- Needed: 100,000 a year, for a toy robot. This is the blue rear of its lower body, and it houses the charging port.
- Datum: floor under the axle's middle; y back, z up, mm.
- Front half: meets at y 0 with a 1.4 mm tongue on the inner half of a 2.2 mm wall. Its 5 mm screw bosses end at y -8, at x/z ±31.5/14 and ±33/40.
- White back panel above, from about z 51. Two tongues, 7 x 2.2, point forward from it to y 27 at x ±5.3, z 53.7, and pull up with 20 N each.
- Port board: 30 wide, 1.2 thick, underside at z 41, y 23.3 to 31.8. USB-C socket at x -5.3, z 43.8; switch lever at x 5.2, z 44.4; lamp at x 11.9, z 43. Plug body up to 12.5 x 6.5. A rib on the gear case, its back face at y 23.15, stops the board when a plug is pushed in.
- Cell: 37 x 25 high, centred at z 25.1, back face at y 29.9; it may swell.
- Tyres start at x ±44.4.
- Base: round, 69.6 across, in the floor's opening. Its rim, 72 across, lies on the ledge round that opening, from z 5.85 to 7.35.
- Gear case: a sleeve 9.8 across on each side, round the axle at z 27.5, reaches out through the side wall to x ±43.9.

Most of the work here is inside the wall. The shell is moulded ABS, 2.2 mm thick, with a rebate for the front half's tongue. Four tubes reach forward to the bosses at y -8; their 4.9 mm counterbores let ordinary 8 mm screws do the job from behind.

A keeper band 2 mm thick rises inside the back panel. Its two windows, 7.4 x 2.5 mm, take the tongues as the panel slides forward, so the panel is held down here without screws.

The port board slides between two grooved rails. Outside it the wall is set in to a flat 26 x 8 mm at y 33, level with the socket's mouth, so that the plug's body can follow its shell all the way in.

Seven ribs, 1.3 mm wide, end at y 30.7. They back the cell and leave it 0.8 mm to swell.

CAD program (CadQuery, mm):

```python
"""Rear skirt."""

import math
import cadquery as cq

DEPTH = 81
WALL = 2.2
DRAFT = 1  # shells, degrees
FINE = 0.7  # draft of bosses, ribs and bores
LIP, LIP_PLAY = 1.4, 0.1  # tongue on the front halves, rebate in the rear ones
BOARD_T = 1.2
CLEAR_D = 2.5
TUBE_D, TUBE_BORE, TUBE_FLOOR = 7.6, 4.9, 2
HEM_Z, FLOOR_Z, FLOOR_R, TOP_Z = 6.2, 3, 37, 67.5
BELL = [(41, -10), (DEPTH / 2, HEM_Z), (40, 19), (39, 30), (36.8, 42), (33.3, 54), (31.4, 60), (29.8, 64), (26.5, 67), (19, 68.5)]  # radius, height
AXLE_Z = 27.5
FENDER_R, FENDER_X, FENDER_BLEND = 23, 43.7, 5
SEAM_APEX_Y, SEAM_Y = 25, -40  # a white panel sits in a cone, from an apex at the first depth through its edge at the second
BACK_SEAM = 52, [(0, 51.2), (30, 52), (58, 53.8), (87, 56.8)]
TONGUE_X, TONGUE_Y, TONGUE_Z, TONGUE_W = 5.3, 27, 53.7, 7  # two on the back, which hold the top of the toy down
KEEPER_W, KEEPER_T, KEEPER_Z = 24, 2, (48.5, 57.5)  # on the rear skirt, with a window for each tongue
OPENING_R = 35  # in the floor, for the base
SKIRT_SCREWS = [(-31.5, 14), (31.5, 14), (-33, 40), (33, 40)]
ROOF_WEB = 1.3
BODY_JOINT_Y = -8
PORT_Z, PORT_Y, PORT_W, PORT_FACE_Y = 41, (23.3, 31.8), 30, 33  # the port board, and the flat round its openings
USB_X, SWITCH_X, CHARGE_LAMP_X, CHARGE_LAMP_D = -5.3, 5.2, 11.9, 1.6
BAY_RIBS, BAY_PITCH, BAY_PLAY = 7, 5, 0.8  # behind the cell, with room for it to swell
CASE_EDGE = [(-20.3, 21.3), (6.5, 21.3), (10.5, 17.8), (22.9, 17.8)]
SLEEVE_D = 9.8
PAD_T = 1
CELL_Z = 25.1
CELL_T = 6
CELL_W = 25
SLIDE_W = 4.4
SLIDE_LEVER = (2, 1.5, 4)
SLIDE_TRAVEL = 2
USB_W = 8.94
USB_H = 3.2
SIDES = (-1, 1)


def tan(degrees):
    return math.tan(math.radians(degrees))


def across(y, x=0, z=0):
    """The workplane at that depth: x to the right, z up, extruding toward the front."""
    return cq.Workplane("XZ", origin=(x, y, z))


def trim(point, outward):
    """A block that cuts a flat on a front half, with its draft."""
    x, y, z = outward
    plane = cq.Plane(origin=point, normal=(x, y - tan(DRAFT), z))
    return cq.Workplane(plane).rect(400, 400).extrude(100)


def slab(y0, y1):
    return cq.Workplane("XY").box(160, y1 - y0, 180, centered=False).translate((-80, y0, -20))


def inset_points(curve, inset, count):
    """Points that lie inset to the left of a curve in the XY plane."""
    points = []
    for k in range(count + 1):
        p, t = curve.positionAt(k / count), curve.tangentAt(k / count)
        points.append((p.x - t.y * inset, p.y + t.x * inset))
    return points


def bell(inset):
    side = inset_points(cq.Edge.makeSpline([cq.Vector(r, z, 0) for r, z in BELL]), inset, 40)
    return (
        cq.Workplane("YZ")
        .spline(side)
        .lineTo(0, side[-1][1])
        .lineTo(0, side[0][1])
        .close()
        .revolve(360, (0, 0, 0), (0, 1, 0))
    )


def hem_cone(inset):
    """The cone that turns the skirt in, from its hem to its floor."""
    slope = (DEPTH / 2 - FLOOR_R) / (HEM_Z - FLOOR_Z)
    bottom = FLOOR_R - slope * FLOOR_Z - inset * math.hypot(1, slope)
    return (
        cq.Workplane("YZ")
        .polyline([(0, 0), (bottom, 0), (bottom + slope * 80, 80), (0, 80)])
        .close()
        .revolve(360, (0, 0, 0), (0, 1, 0))
    )


def body_skin(inset):
    """The bell with a fender blended in toward each wheel; its flats have the draft of a front half."""
    fender = cq.Workplane("YZ", origin=(-55, 0, AXLE_Z)).circle(FENDER_R - inset).extrude(110)
    skin = (
        bell(inset)
        .union(fender)
        .edges()
        .filter(lambda e: e.geomType() == "BSPLINE" and abs(e.Center().x) > 20)
        .fillet(FENDER_BLEND + inset)
        .cut(slab(1 - BODY_JOINT_Y, 80))
    )
    for side in SIDES:
        skin = skin.cut(trim((side * (FENDER_X - inset), 0, 0), (side, 0, 0)))
    return (
        skin
        .cut(trim((0, 0, TOP_Z - inset), (0, 0, 1)))
        .cut(trim((0, 0, FLOOR_Z + inset), (0, 0, -1)))
        .intersect(hem_cone(inset))
    )


def body_shell():
    """The rear half of the body, with the rebate and the openings for axle and base."""
    rebate = body_skin((WALL - LIP_PLAY) / 2).intersect(slab(-LIP - 2 * LIP_PLAY, 1))
    axle = cq.Workplane("YZ", origin=(0, 0, AXLE_Z)).circle((SLEEVE_D + 0.2) / 2).extrude(FENDER_X + 1, both=True)
    base = cq.Workplane("XY").circle(OPENING_R).extrude(FLOOR_Z + WALL + 1)
    return body_skin(0).cut(slab(0, 80)).cut(rebate).cut(body_skin(WALL)).cut(axle).cut(base)


def seam_cone(seam):
    """The cone in which a white panel sits, so that its edge meets the skirt's squarely."""
    height, edge = seam
    points = [(-x, z) for x, z in edge[:0:-1]] + edge
    wires = []
    for size in (0.3, 1.15):
        low = [(x * size, (z - height) * size) for x, z in points]
        high = (200 - height) * size
        section = (
            across(SEAM_APEX_Y + (SEAM_Y - SEAM_APEX_Y) * size, z=height)
            .spline(low)
            .lineTo(low[-1][0], high)
            .lineTo(low[0][0], high)
            .close()
        )
        wires.append(section.val())
    return cq.Workplane(obj=cq.Solid.makeLoft(wires, True))


def port_panel(grow, y, depth, taper):
    return (
        across(y, z=PORT_Z + BOARD_T + USB_H / 2)
        .rect(22, 4)
        .offset2D(2 + grow)
        .extrude(depth, taper=taper)
    )


def keeper(inset):
    """A band that laps the rear skirt's wall and rises inside the back, with a window for each tongue; its outside lies inset under the skin."""
    windows = (
        across(-TONGUE_Y + 2, z=TONGUE_Z - 0.05)
        .pushPoints([(-TONGUE_X, 0), (TONGUE_X, 0)])
        .rect(TONGUE_W + 0.4, WALL + 0.3)
        .extrude(10)
    )
    return (
        cq.Workplane("XY")
        .box(KEEPER_W, DEPTH, KEEPER_Z[1] - KEEPER_Z[0], centered=(True, False, False))
        .translate((0, -DEPTH, KEEPER_Z[0]))
        .intersect(bell(inset))
        .cut(bell(WALL + LIP_PLAY + KEEPER_T))
        .cut(windows)
    )


def with_tubes(shell, clip, places, tip_y):
    """The shell with counterbored tubes, through which the screws reach the other half's bosses."""
    tubes = across(tip_y).pushPoints(places).circle(TUBE_D / 2).extrude(tip_y + 45, taper=-FINE)
    bores = across(tip_y - TUBE_FLOOR).pushPoints(places).circle(TUBE_BORE / 2).extrude(tip_y - TUBE_FLOOR + 45, taper=-FINE)
    holes = across(tip_y).pushPoints(places).circle(CLEAR_D / 2).extrude(TUBE_FLOOR + 1)
    return shell.union(tubes.intersect(clip)).cut(bores).cut(holes)


def make_rear_skirt():
    """Drawn facing the front, and turned round in the robot."""
    clip, top = body_skin((WALL + LIP_PLAY) / 2), PORT_Z + BOARD_T
    skirt = body_shell().union(keeper(WALL / 2)).cut(seam_cone(BACK_SEAM)).union(keeper(WALL + LIP_PLAY))

    # the back of the cell's bay
    ribs = (
        across(-CASE_EDGE[-1][0] - PAD_T - CELL_T - BAY_PLAY, z=CELL_Z)
        .rarray(BAY_PITCH, 1, BAY_RIBS, 1)
        .rect(ROOF_WEB - 1, CELL_W - 4)
        .offset2D(0.5)
        .extrude(10, taper=-FINE)
    )
    skirt = skirt.union(ribs.intersect(clip))

    skirt = skirt.union(port_panel(1.4, -PORT_Y[1] - 0.1, 8, -DRAFT).intersect(clip))
    skirt = skirt.cut(port_panel(0, -PORT_FACE_Y, 8, -DRAFT))  # room for the body of a USB-C plug
    ports = (
        across(-PORT_Y[1] + 1)
        .moveTo(-SWITCH_X, top + SLIDE_W / 2)
        .rect(SLIDE_LEVER[0] + SLIDE_TRAVEL, SLIDE_LEVER[1])
        .offset2D(0.5)
        .moveTo(-USB_X, top + USB_H / 2)
        .slot2D(USB_W + 0.5, USB_H + 0.5)
        .moveTo(-CHARGE_LAMP_X, top + CHARGE_LAMP_D / 2)
        .circle(CHARGE_LAMP_D / 2)
        .extrude(5)
    )
    skirt = skirt.cut(ports)

    # the port board slides in between them
    widening = 2 * 12 * tan(FINE)
    rail = (
        across(-PORT_Y[0] - 1, z=PORT_Z + BOARD_T / 2)
        .rect(3, BOARD_T + 2.8)
        .workplane(offset=12)
        .rect(3 + widening, BOARD_T + 2.8 + widening)
        .loft(ruled=True)
    )
    rail_x = (PORT_W + 0.4) / 2
    rails = rail.translate((-rail_x, 0, 0)).union(rail.translate((rail_x, 0, 0)))
    board = (
        across(-PORT_Y[0], z=PORT_Z + BOARD_T / 2)
        .rect(PORT_W + 0.3, BOARD_T + 0.3)
        .extrude(14, taper=FINE)
    )
    skirt = skirt.union(rails.cut(board).intersect(clip))
    return with_tubes(skirt, clip, SKIRT_SCREWS, -BODY_JOINT_Y)


result = make_rear_skirt()
```
